This plate carries a palm-sized emergency stop on a rehabilitation trainer's handlebar mount. With the button's centre as datum, the switch box is 85 mm square with 6 mm corners, a flat base and two M4 threads, at 34, 34 and -34, -34 mm. Below it lies a round steel sleeve, 50 mm across, with its axis along the machine. The sleeve has a flat about 24 mm wide and 66 long, with M5 threads on its centre line 28 mm behind and 12 mm ahead of the datum. People hit the button hard or lean on its edge, with up to 300 N at 47 mm from the centre. Forty a year, wiped daily.

The box is far wider than the flat that carries it, so the plate has to spread the load sideways. It matches the box at 85 mm square, with 6 mm corners, and leaves no ledge to catch dirt or sleeves.

A push of 300 N at the button's edge acts about 35 mm outside the flat. Over the full 85 mm width, a 5 mm plate sees 30 MPa. That thickness also takes the whole head of a countersunk M5.

The order of fitting decides the holes. Two countersunk M5 go in from above first and lie flush, so the box sits flat on them. Two plain 4.5 mm holes at opposite corners then take the box's screws from below, well clear of the sleeve. The plate is laser-cut 6061, countersunk and painted.

The model, in FreeCAD:

```python
"""Button plate."""

import FreeCAD as App
import Part
from FreeCAD import Vector

CLEAR = {3: 3.4, 4: 4.5, 5: 5.5, 6: 6.6, 8: 9, 10: 11, 12: 13.5}  # ISO 273
BUTTON_X = 200
BUTTON_BOX = 85
BUTTON_PLATE = 5
BUTTON_HOLES = 34
SLEEVE_X = 192
SLEEVE_SCREW = 20


def both(v):
    return -v, v


def drill(x, y, d):
    return Part.makeCylinder(d / 2, BUTTON_PLATE, Vector(x, y, -BUTTON_PLATE))


def sink(x, y, d, mouth):
    depth = (mouth - d) / 2
    return Part.makeCone(d / 2, mouth / 2, depth, Vector(x, y, -depth))


BUTTON_SCREWS = [(BUTTON_HOLES, BUTTON_HOLES), (-BUTTON_HOLES, -BUTTON_HOLES)]
SLEEVE_SCREWS = [(SLEEVE_X - BUTTON_X + x, 0) for x in both(SLEEVE_SCREW)]

plate = Part.makeBox(BUTTON_BOX, BUTTON_BOX, BUTTON_PLATE, Vector(-BUTTON_BOX / 2, -BUTTON_BOX / 2, -BUTTON_PLATE))
plate = plate.makeFillet(6, [e for e in plate.Edges if abs(e.BoundBox.ZLength - BUTTON_PLATE) < 0.01])

for x, y in SLEEVE_SCREWS:
    plate = plate.cut(drill(x, y, CLEAR[5]))
    plate = plate.cut(sink(x, y, CLEAR[5], 2.24 * 5))
for x, y in BUTTON_SCREWS:
    plate = plate.cut(drill(x, y, CLEAR[4]))

result = plate
Part.show(result)
```
